- Two upright walls stand at a right angle on a plate and meet only at one edge. This part ties their tops together.
- Datum: a vertical axis in front of both walls.
- Wall 1 covers x = −90 to −82 and y = −36 to 82 mm. Wall 2 covers y = 82 to 90 and x = −82 to 36 mm. Their tops are level.
- Each top has three M2 threads, 5 mm deep: at (−86, y) and (−y, 86) for y = −28, 18 and 64 mm.
- Brackets lie against the outer faces of the walls and rise past their tops, so nothing may stand out there.
- A moving platform tilts over the inner side, and can come within 13 mm of the wall tops.
- It carries no weight; it resists knocks and keeps the corner square. Visible, indoors.
- One per station, 300 stations a year.

Tying two walls at a corner takes a flat L that is stiff in its own plane, so sheet is enough. It is laser cut from 5052 aluminium, which needs no tooling, then drilled and countersunk in a jig.

Each arm is 15.5 mm wide: 7.5 mm on the wall and 8 mm of overhang inward. Both outer edges are set back by 0.5 mm from the walls' outer faces. Flush edges would leave no room for error: the countersunk screws fix the sheet's place, so an edge or a hole that is 0.1 mm out could make the ledge stand out and hold a bracket off its wall. Allow 0.2 mm between the sheet's edge and its holes and 0.1 mm for the wall's threads, and 0.2 mm of the setback is still left. A 14 mm gusset fills the inner corner, where the arms would otherwise fold toward each other. The outer corner is cut straight across between the ends of the two walls.

Thickness comes from the six M2 screws. Their countersinks are about 1.0 mm deep and would break through 1 mm sheet; 1.5 mm leaves metal beneath them. The heads sit flush, and the platform keeps more than 10 mm of clearance above.

CAD program (CadQuery, mm):

```python
"""Ledge."""

import cadquery as cq

CLEAR = {1.6: 1.8, 2: 2.4, 2.5: 2.9, 3: 3.4, 4: 4.5}
SUNK_HEAD = 2.24  # ISO 10642: head over thread diameter
WALL_IN = 82
WALL_T = 8
WALL_END = -36
WALL_OUT, WALL_MID = WALL_IN + WALL_T, WALL_IN + WALL_T / 2
WALL_SCREWS = (-28, 18, 64)  # along the wall, at its foot and on its top
LEDGE_W, LEDGE_T, LEDGE_GUSSET = 15.5, 1.5, 14
LEDGE_SETBACK = 0.5  # from the walls' outer faces, so that no error holds a bracket off its wall
WALL_FEET = [p for y in WALL_SCREWS for p in ((-WALL_MID, y), (-y, WALL_MID))]


def ledge_plan():
    outer = WALL_OUT - LEDGE_SETBACK
    inner = outer - LEDGE_W
    side = [(-outer, WALL_IN), (-outer, WALL_END), (-inner, WALL_END), (-inner, inner - LEDGE_GUSSET)]
    return cq.Workplane("XY").polyline([*side, *[(-y, -x) for x, y in side[::-1]]]).close()


ledge = (
    ledge_plan()
    .extrude(LEDGE_T)
    .faces(">Z")
    .workplane(origin=(0, 0, LEDGE_T))
    .pushPoints(WALL_FEET)
    .cskHole(CLEAR[2], 2 * SUNK_HEAD, 90)
)

result = ledge
```
